This piece ties the shoulder servo of a small teaching robot arm to its column. The servo hangs shaft down, and its horn is screwed to this piece, so that the servo's case turns with the arm.

Datum: shoulder axis at x = y = 0; z = 0 at the horn's lower face.
- Column: two upright M10 threaded rods at x = -31 and x = -72, y = 0. Their nuts are 16 mm across flats.
- Horn: four arms at 45° to x, held by two M2 screws in opposite arms, 8 mm from the axis.
- The horn's M3 centre screw (head 5.5 mm) goes in from below after the horn is fixed.
- Load: 30 N sideways at the axis from any direction, 8 N down, and 0.27 N·m of servo torque.
- The height on the rods must be adjustable.
- Dry room. One a year.

The piece is a flat seat for the horn, carried out 31 mm from the nearer rod. For one piece, a 100 mm length of aluminium angle 20 × 10 × 1.5, sawn and drilled, is enough. The wide leg lies flat under the horn, and the narrow leg hangs down and stiffens it against the weight.

Two 10.5 mm holes take the rods, and nuts above and below clamp the bracket at any height. The holes lie 10 mm from the corner, so the lower nut's flat is 0.5 mm from the leg. Its corners can't pass, and the leg holds the nut while the upper one is tightened.

The side load gives 30 N × 31 mm = 930 N·mm at the first rod hole. The servo's torque bends the leg in the same plane and adds 270 N·mm, which makes 1200 N·mm. The flat leg alone has a modulus of about 85 mm³ there, so the stress is 14 MPa.

Two 2.2 mm holes on the 45° line take the horn's screws. The 7 mm hole between them lets the centre screw's head through.

The model, in build123d:

```python
"""Lower bracket, drawn upside down: the horn's seat is at z = 0 and the narrow leg stands up.

The shoulder axis is at x = 0, y = 10, and the rods are at x = 31 and x = 72.
"""

from math import cos, radians, sin
from build123d import *

WIDE, NARROW, WALL = 20, 10, 1.5
MIDDLE = WIDE / 2
CORNER_R = 3  # for pieces with a leg cut away; this one has none
CLEAR = {2: 2.2, 3: 3.2, 4: 4.3, 10: 10.5}
PIVOT_HOLE, PIVOT_LEAD_IN = 4.2, 4.8  # for pieces that run on an M4 screw; this one doesn't
ACCESS_HOLE = 7  # for the horn's centre screw
HORN_HOLES = (8, 11, 14, 17)
HORN_BOLT = HORN_HOLES[0]
HORN_TURN = 45  # degrees between the horn's arms and x
HORN_SPOTS = [(s * HORN_BOLT * cos(radians(HORN_TURN)), s * HORN_BOLT * sin(radians(HORN_TURN))) for s in (-1, 1)]
RODS = ((-72, 206), (-31, 209))  # x in the brief's datum; top above the table, not used here
LOWER_SPAN = (-84, 16)
LOWER_BRACKET = dict(span=(-LOWER_SPAN[1], -LOWER_SPAN[0]),
                     holes=[(-x, MIDDLE, CLEAR[10]) for x, _ in RODS] + [(0, MIDDLE, ACCESS_HOLE)] + [(-x, MIDDLE + y, CLEAR[2]) for x, y in HORN_SPOTS])


def drilled_angle(span, holes=(), leg_holes=(), pivot=None, lead_in_inside=False, relief=None, section=(WIDE, NARROW, WALL)):
    """A length of angle with its holes."""
    wide, high, wall = section
    with BuildPart() as angle:
        with BuildSketch(Plane.YZ.offset(span[0])):
            Polygon((0, 0), (wide, 0), (wide, wall), (wall, wall), (wall, high), (0, high), align=None)
        extrude(amount=span[1] - span[0])
        for x, y, d in holes:
            with Locations((x, y, wall)):
                Hole(d / 2, wall)
        for x, z, d in leg_holes:
            with Locations(Plane((x, 0, z), z_dir=(0, -1, 0))):
                Hole(d / 2, wall)
        if pivot:
            with Locations(Plane((*pivot, wall)) if lead_in_inside else Plane((*pivot, 0), z_dir=(0, 0, -1))):
                CounterSinkHole(PIVOT_HOLE / 2, PIVOT_LEAD_IN / 2, wall, 90)
        if relief:
            start, end, kept = relief
            with BuildSketch(Plane.XZ):
                with Locations((start, kept)):
                    RectangleRounded(end - start, high, CORNER_R, align=Align.MIN)
            extrude(amount=-wall, mode=Mode.SUBTRACT)
    return angle.part


result = drilled_angle(**LOWER_BRACKET)
```
